Design the tray that carries a display robot's electronics under its body and comes down for service between tyres 306 mm apart. From the tray's centre (x right, y forward, mm), it hangs from M4 threads at (±100, ±122.5) in two 30 mm wide tubes, and must cover a floor window of 286 × 215.

It carries:
- a circuit board centred at (49, -32.5), on M3 posts at x ±85 and ±33, y ±55 from its own centre, and one more post at (-35, -27.5);
- a loudspeaker at (-95, -58.5), facing down, 78 square, for a round cut-out of 73, with M3 screws on a 63 square;
- a terminal strip at (-95, 17.5), with M2.5 screws 32 apart in x;
- two M20 cable glands at (-122, 77.5) and (-82, 77.5);
- three cable clamps with M4 screws at x 7, 51 and 105, y 70.5.

The load is under 1.5 kg, outdoors. Six a year.

The tyres set the width. At 292 mm the tray passes them with 7 mm on each side and still laps the window by 3 mm. Its 275 mm length reaches right across both tubes, so the four screws clamp it where it is backed.

A flat sheet of 1.5 mm aluminium carries 1.5 kg easily. All holes come from one laser cut, which also keeps the board's posts in line without drilling jigs.

The loudspeaker faces the ground, so sound leaves through eight slots, 4 mm wide with 4 mm bars between them. Their lengths follow the 73 mm circle.

The clamps get 5.4 mm holes for pressed-in M4 nuts, since 1.5 mm of aluminium is too thin for a thread that is undone at service. The glands sit in 20.2 mm holes. An 8 mm drain in the free front corner lets out any water that gets past the covers.

The part in build123d (millimetres):

```python
"""Service tray. Four screws let it down, with the fuses, plugs and terminals open on top.
The origin is the middle of the robot's body: the tray's centre lies at (0, -177.5), and its underside on z = 0."""

import math
from collections import namedtuple
from build123d import *

Tube = namedtuple("Tube", "w h wall r")
SIDES = (-1, 1)
CLEAR = {2.5: 2.9, 3: 3.4, 4: 4.5, 5: 5.5, 6: 6.6, 8: 9, 10: 11}
CLINCH_HOLE = 5.4
GLAND_HOLE = 20.2
PANEL_T = 1.5
RAIL = Tube(30, 30, 2, 3)
MAST_Y = 30
SEAT_BEARER = 85
BEARER_Y = (-300, MAST_Y - SEAT_BEARER, MAST_Y + SEAT_BEARER, 300)
SERVICE_SCREW_X = 100
CLIP_REACH = {5: 12, 10: 13, 22: 19}
SERVICE_W = 292
SERVICE_Y, SERVICE_L = sum(BEARER_Y[:2]) / 2, BEARER_Y[1] - BEARER_Y[0] + RAIL.w
SERVICE_SCREWS = [(s * SERVICE_SCREW_X, y) for s in SIDES for y in BEARER_Y[:2]]
BOARD_AT = (49, -210)
BOARD_HOLES = [(x, y) for x in (-85, -33, 33, 85) for y in (-55, 55)]
BOARD_FEET = [(BOARD_AT[0] + x, BOARD_AT[1] + y) for x, y in BOARD_HOLES]
CHANNELS = ("left shoulder", "right shoulder", "left elbow", "right elbow", "head turn", "head nod", "lamps")
CHANNEL_X = [-66 + 22 * k for k in range(len(CHANNELS))]  # a keyed header for each, along the front edge
INLET_X = -84
INLET_Y = (-5, -37)
BOARD_POST = (BOARD_AT[0] + INLET_X, BOARD_AT[1] + INLET_Y[0] + 10)  # bears the screwdriver's push on the supply terminal
LEAD_CLIPS, LEAD_CLIP_Y = ((10, CHANNELS[:2]), (10, CHANNELS[2:4]), (5, CHANNELS[4:])), -107  # size, and the channels whose cables it grips
GLAND_AT = ((-122, -100), (-82, -100))
DRAIN = 8
SERVICE_DRAIN = (125, -100)
STRIP_AT = (-95, -160)
STRIP_HOLES = 32
SPEAKER_AT = (-95, -236)
SPEAKER_CUT = 73
SPEAKER_PITCH = 63
GRILLE_SLOT = 4
GRILLE_PITCH = 8
GRILLE_SLOTS = 8


def grid(dx, dy, z=0.0, at=(0, 0)):
    return [(at[0] + i * dx / 2, at[1] + j * dy / 2, z) for i in SIDES for j in SIDES]


def lead_clips():
    """Each P-clip's size, its channels, and the place of its screw; its loop lies in front of their headers."""
    return [(d, names, Vector(BOARD_AT[0] + sum(CHANNEL_X[CHANNELS.index(name)] for name in names) / len(names) + CLIP_REACH[d], LEAD_CLIP_Y)) for d, names in LEAD_CLIPS]


with BuildPart() as tray:
    with BuildSketch():
        with Locations((0, SERVICE_Y)):
            RectangleRounded(SERVICE_W, SERVICE_L, 5)
        for d, points in ((CLEAR[4], SERVICE_SCREWS),
                          (CLEAR[3], [*BOARD_FEET, BOARD_POST, *grid(SPEAKER_PITCH, SPEAKER_PITCH, at=SPEAKER_AT)]),
                          (CLEAR[2.5], [(STRIP_AT[0] + s * STRIP_HOLES / 2, STRIP_AT[1]) for s in SIDES]),
                          (CLINCH_HOLE, [at for _, _, at in lead_clips()]),
                          (GLAND_HOLE, GLAND_AT),
                          (DRAIN, [SERVICE_DRAIN])):
            with Locations(*points):
                Circle(d / 2, mode=Mode.SUBTRACT)
        for y in [(k - (GRILLE_SLOTS - 1) / 2) * GRILLE_PITCH for k in range(GRILLE_SLOTS)]:  # the loudspeaker's grille
            with Locations((SPEAKER_AT[0], SPEAKER_AT[1] + y)):
                SlotOverall(round(math.sqrt(SPEAKER_CUT ** 2 - 4 * y * y)), GRILLE_SLOT, mode=Mode.SUBTRACT)
    extrude(amount=PANEL_T)

result = tray.part
```
